The top half of a bedside air pump unit closes the case and carries its controls. Heights are from the unit's underside, on its centre. The lower half ends at z = 32 mm on a 143 × 121 mm outline with 38 mm corners, with a lip 2 mm high set 1.2 mm in; its four screw posts reach z = 52.3 at (±49, ±38). A 66 × 80 × 1.6 mm board hangs with its upper face at 52.3 and holes at (±28, ±35). Its display needs 43 × 15 mm at (0, 2), and five 8 mm key springs at 13 mm pitch along y = −23 reach up to a 123 × 101 × 1 mm cover panel whose top is at 64. Two pumps lie along y at x = ±47, z = 19, from y = −24 to 28, in soft 30.4 mm sleeves between y = 1 and 23, and must be held down in a 50 g knock. An M8 power socket with flats 7 mm apart and a 10 mm flange goes through the side at (70, −10, 41), and half of a 68 × 13 mm hose socket through the rear rim. We need 30,000 a year.

Board and screw posts meet this shell at the same height, so all eight bosses are alike: 8.5 mm long under the deck, with pilots for 2.9 × 9.5 mm tapping screws. Each screw passes 1.6 mm of board or post and reaches 7.9 mm into its boss; less its point of 2.3 mm, that is 5.6 mm of full thread.

The shell is injection moulded in ABS with 2.2 mm walls. The cavity forms the visible outside, with a recess 1 mm deep that leaves the panel 0.15 mm all round. The core forms the bosses, the ribs and the rebate for the lip. The display window and five 10 mm key holes go through the deck under the panel, which hides their edges.

Two ribs over each pump reach down past the joint and squeeze its sleeve by 1 mm, so closing the case clamps the pumps. Only the power socket needs more: a slide for its hole, and a lifter for the round pad behind it. The hole has flats 7.15 mm apart, which stop the socket turning, and a flat 13 mm pad inside gives its nut a square seat on the curved wall.

The part in CadQuery (millimetres):

```python
"""Upper shell."""

import math
import cadquery as cq

DRAFT = 1
UNIT_SIZE, UNIT_CORNER, SEAM, WALL = (143, 121), 38, 32, 2.2
BELLY, SHELL_DRAFT, SHELL_EDGE, LIP = 95, 1.5, 3.5, 2  # the walls swell on that radius toward the seam
TOP = 2 * SEAM
PANEL_RIM, PANEL_THICKNESS = 10, 1
DECK = TOP - PANEL_THICKNESS - WALL  # underside of the top
SCREW_PILOT = 2.3
BOSS_D = 6
BOSS_HEIGHT = 8.5
CASE_SCREWS = (49, 38)
BOARD_SCREWS = (28, 35)
BOARD_TOP = DECK - BOSS_HEIGHT
DISPLAY_AT, DISPLAY_WINDOW = (0, 2), (43, 15)
KEYS, KEY_D = [(13 * k, -23) for k in range(-2, 3)], 8  # mode, plus, power, minus, start and pause
PUMP_X = 47
PUMP_Z = 19
MOTOR_D = 24.4
PUMP_REAR = 28
SLEEVE_WALL = 3
SLEEVE_SQUEEZE = 1
CRADLES = (6, 18)
JACK_AT = (70, -10, 41)
JACK_D = 8
JACK_FLATS = 7
JACK_FLANGE = 10
JACK_PAD, JACK_WALL = 13, 2.6  # the flat seat that its nut clamps
SOCKET_LAND = (68, 13)
SOCKET_SLOT = 3.1


def post(x, y, start, end, diameter, draft=0.6):
    """A round post or hole that narrows from start to end."""
    return cq.Workplane("XY", origin=(x, y, start)).circle(diameter / 2).extrude(end - start, taper=draft)


def rib(x, y, start, end, length, width, draft=0.5):
    """A rib or slot that narrows from start to end."""
    return cq.Workplane("XY", origin=(x, y, start)).rect(length, width).extrude(end - start, taper=draft)


def four(x, y):
    return [(x, y), (-x, y), (-x, -y), (x, -y)]


def rounded_rect(length, width, radius):
    return cq.Sketch().rect(length, width).vertices().fillet(radius)


def unit_outline(inset):
    return rounded_rect(UNIT_SIZE[0] - 2 * inset, UNIT_SIZE[1] - 2 * inset, UNIT_CORNER - inset)


def shell_form(inset=0, height=SEAM):
    """Half of the housing from the seam up, that far inside its skin."""
    x, y = (size / 2 - UNIT_CORNER for size in UNIT_SIZE)
    radius, edge = BELLY - inset, SHELL_EDGE - inset
    center_x = UNIT_CORNER - BELLY * math.cos(math.radians(SHELL_DRAFT))
    center_z = -BELLY * math.sin(math.radians(SHELL_DRAFT))

    # the belly arc runs from the seam to where the rounded top edge begins
    first = math.asin(-center_z / radius)
    last = math.asin((height - edge - center_z) / (radius - edge))
    edge_x = center_x + (radius - edge) * math.cos(last)

    def on_belly(angle):
        return center_x + radius * math.cos(angle), center_z + radius * math.sin(angle)

    def side(plane):
        return (
            cq.Workplane(plane, origin=(x, y, 0))
            .moveTo(0, 0)
            .lineTo(*on_belly(first))
            .threePointArc(on_belly((first + last) / 2), on_belly(last))
            .tangentArcPoint((edge_x, height), relative=False)
            .lineTo(0, height)
            .close()
        )

    return (
        cq.Workplane("XY")
        .box(x, y, height, centered=False)
        .union(side("XZ").extrude(y))
        .union(side("YZ").extrude(-x))
        .union(side("XZ").revolve(90, (0, 0), (0, 1)))
        .mirror("YZ", union=True)
        .mirror("XZ", union=True)
    )


def seam_openings():
    """What the air socket takes out of both shells."""
    return (
        cq.Workplane("XZ", origin=(0, UNIT_SIZE[1] / 2, SEAM))
        .placeSketch(rounded_rect(SOCKET_LAND[0] + 0.3, SOCKET_LAND[1] + 0.3, 4.15))
        .extrude(SOCKET_SLOT + 1, both=True)
    )


def at_jack(part):
    """Turns a part's z axis outward through the side wall, at the power socket."""
    return part.rotate((0, 0, 0), (0, 1, 0), 90).translate(JACK_AT)


def jack_opening():
    """The keyed hole for the power socket, and the spot face for its flange."""
    keyed_hole = post(0, 0, -JACK_WALL, 0, JACK_D + 0.2, -0.6).intersect(
        rib(0, 0, -JACK_WALL, 0, JACK_FLATS + 0.15, JACK_FLANGE, -0.6)
    )
    return at_jack(keyed_hole.union(post(0, 0, 0, WALL, JACK_FLANGE + 0.5, -3)))


def pump_cradles(start, end):
    """Ribs that hang from start down to end and sink into the pumps' sleeves."""
    sleeve = (
        cq.Workplane("XZ", origin=(PUMP_X, 0, PUMP_Z))
        .circle(MOTOR_D / 2 + SLEEVE_WALL - SLEEVE_SQUEEZE)
        .extrude(PUMP_REAR, both=True)
    )
    cradles = cq.Workplane("XY")
    for y in CRADLES:
        cradles = cradles.union(rib(PUMP_X, y, start, end, 24, 1.5))
    return cradles.cut(sleeve).mirror("YZ", union=True)


shell = shell_form().cut(shell_form(WALL, DECK - SEAM)).translate((0, 0, SEAM))

# rebate for the lip
shell = shell.cut(
    cq.Workplane("XY", origin=(0, 0, SEAM)).placeSketch(unit_outline(WALL / 2)).extrude(LIP + 0.2)
)
shell = shell.cut(
    cq.Workplane("XY", origin=(0, 0, TOP))
    .placeSketch(unit_outline(PANEL_RIM - 0.15))
    .extrude(-PANEL_THICKNESS)
)

for x, y in [*four(*CASE_SCREWS), *four(*BOARD_SCREWS)]:
    shell = shell.union(post(x, y, DECK + 1, BOARD_TOP, BOSS_D + 0.3, DRAFT))
    shell = shell.cut(post(x, y, BOARD_TOP, DECK + 0.6, SCREW_PILOT + 0.05, 0.25))

shell = shell.union(pump_cradles(DECK + 1, PUMP_Z + 10))
shell = shell.union(at_jack(post(0, 0, -JACK_WALL, -0.5, JACK_PAD, 0)))
shell = shell.cut(jack_opening())

shell = shell.cut(
    cq.Workplane("XY", origin=(*DISPLAY_AT, DECK))
    .placeSketch(rounded_rect(*DISPLAY_WINDOW, 1.5))
    .extrude(WALL)
)
shell = shell.cut(
    cq.Workplane("XY", origin=(0, 0, DECK)).pushPoints(KEYS).circle(KEY_D / 2 + 1).extrude(WALL)
)
shell = shell.cut(seam_openings())

result = shell
```
